A motor's position sensor rides on the end of the shaft in its own small bearings. Something must stop its body from turning, yet let it follow the shaft, which may run out by 0.03 mm and shift a little lengthwise.

Datum: shaft axis, in the plane of two post tops on the motor's rear face. The posts have M3 threads at (±31, 0). The sensor's body has M2.5 threads at (0, ±13.8) in its underside, 0.3 mm above that plane. From there a boss of 34 mm diameter rises 9.5 mm to a plate of 49 mm diameter.

After clamping, the sensor must still turn by at least 8 degrees each way, to be set to a magnet pole. One count is 0.036 degrees, so no rocking or play. Stay within 35 mm of the axis. 95 °C, dry. 20,000 a year.

Play rules out a pin in a slot, so the link is one piece of sheet that bends sideways but is stiff in rotation. I take 301 stainless, 0.3 mm thick, blanked and then formed.

A 48 mm square frame with a 40 mm opening surrounds the boss. Four upright legs carry it: two wings go down to the posts and two tabs to the sensor's underside. The wings' legs bend for movement along x, the tabs' legs for movement along y. All four take torque edgewise, where sheet is stiffest.

I estimate about 200 N/mm sideways, so 0.03 mm of run-out loads the small bearings with about 6 N; this is to be tested.

The wings' feet have curved slots, 3.2 mm wide, which allow 10 degrees each way. The tabs' legs stand 1 mm clear of the boss. At 4.5 mm high, the spring fits under the plate.

CAD program (build123d, mm):

```python
"""Encoder spring. A frame on four upright legs. The wings' legs bend along X and the tabs' along Y, about 200 N/mm, while all four take the torque edgewise."""

from math import cos, radians, sin, tan
from build123d import *

POST_R = 31
POST_ANGLES = (0, 180)
PLATE_HOLE = 3.2
SPRING_T = 0.3
SPRING_H = 4.5
SPRING_BEND = 1.2
SPRING_W, SPRING_OPENING, SPRING_R = 48, 40, 12  # its frame
WING_W, WING_LEG, TAB_W, TAB_LEG, TAB_END = 18, 26, 10, 18, 11.3  # the legs' distance from the axis
WING_SET, WING_PAD_W, WING_CORNER = 10, 6, 4  # degrees each way by which the encoder is turned to a pole; the wings' feet
FOOT_R = 13.8
FOOT_ANGLES = (90, 270)
SMALL_HOLE = 2.7


def polar(r, angle):
    return r * cos(radians(angle)), r * sin(radians(angle))


def around(r, angles):
    return [polar(r, a) for a in angles]


def rounded_corner(before, corner, after):
    """Start, middle and end of the arc that rounds a corner; the corner itself if it is sharp."""
    c = Vector(corner[:2])
    if len(corner) == 2:
        return [c]
    u, v = (Vector(before[:2]) - c).normalized(), (Vector(after[:2]) - c).normalized()
    half, r = radians(u.get_angle(v) / 2), corner[2]
    return [c + u * (r / tan(half)), c + (u + v).normalized() * (r / sin(half) - r), c + v * (r / tan(half))]


def outline(points, plane=Plane.XY):
    """A closed outline; a third number rounds that corner."""
    corners = [rounded_corner(points[k - 1], p, points[(k + 1) % len(points)]) for k, p in enumerate(points)]
    edges = []
    for last, corner in zip(corners[-1:] + corners, corners):
        edges += [Edge.make_line(last[-1], corner[0]), *([Edge.make_three_point_arc(*corner)] if len(corner) > 1 else [])]
    with BuildSketch(plane) as sketch:
        make_face(edges)
    return sketch.sketch


def folded(path, t, r, plane=Plane.XY):
    """The section of a bent sheet: path is one face, the other lies t to its left, and r is the bends' inside radius."""
    ways = [(Vector(b) - Vector(a)).normalized() for a, b in zip(path, path[1:])]
    near, far = [], []
    for p, u, v in zip(path, ways[:1] + ways, ways + ways[-1:]):
        q = Vector(p) + (u + v).rotate(Axis.Z, 90) * (t / (1 + u.dot(v)))
        radii = ([], []) if u == v else ([r + t], [r]) if u.cross(v).Z > 0 else ([r], [r + t])
        near.append((*p, *radii[0]))
        far.append((q.X, q.Y, *radii[1]))
    return outline(near + far[::-1], plane)


def wing_path():
    """(distance from the axis, z) of a wing's underside: from the frame, down its leg, to its foot on the bracket."""
    frame, leg = SPRING_H - SPRING_T, WING_LEG - SPRING_T
    return [(SPRING_W / 2, frame), (leg, frame), (leg, 0), (POST_R + WING_PAD_W / 2, 0)]


def tab_path():
    """The same of a tab: from its foot under the base, up its leg, to the frame."""
    frame, leg = SPRING_H - SPRING_T, TAB_LEG + SPRING_T
    return [(TAB_END, 0), (leg, 0), (leg, frame), (SPRING_OPENING / 2, frame)]


def wing_slots():
    return [Edge.make_three_point_arc(*around(POST_R, (a - WING_SET, a, a + WING_SET))) for a in POST_ANGLES]


def spring_frame(plane=Plane.XY):
    with BuildSketch(plane) as sketch:
        RectangleRounded(SPRING_W, SPRING_W, SPRING_R)
        RectangleRounded(SPRING_OPENING, SPRING_OPENING, SPRING_R, mode=Mode.SUBTRACT)
    return sketch.sketch


with BuildPart() as spring:
    extrude(spring_frame(Plane.XY.offset(SPRING_H - SPRING_T)), amount=SPRING_T)
    for path, width, angles in ((wing_path(), WING_W, POST_ANGLES), (tab_path(), TAB_W, FOOT_ANGLES)):
        for angle in angles:
            extrude(folded(path, SPRING_T, SPRING_BEND, Plane.XZ.rotated((0, 0, angle))), amount=width / 2, both=True)
    fillet(spring.edges().filter_by(Axis.Z).filter_by(lambda edge: abs(edge.center().X) > POST_R), WING_CORNER)
    with BuildSketch():
        for arc in wing_slots():
            SlotArc(arc, PLATE_HOLE)
        with Locations(*around(FOOT_R, FOOT_ANGLES)):
            Circle(SMALL_HOLE / 2)
    extrude(amount=SPRING_T, mode=Mode.SUBTRACT)

result = spring.part
```
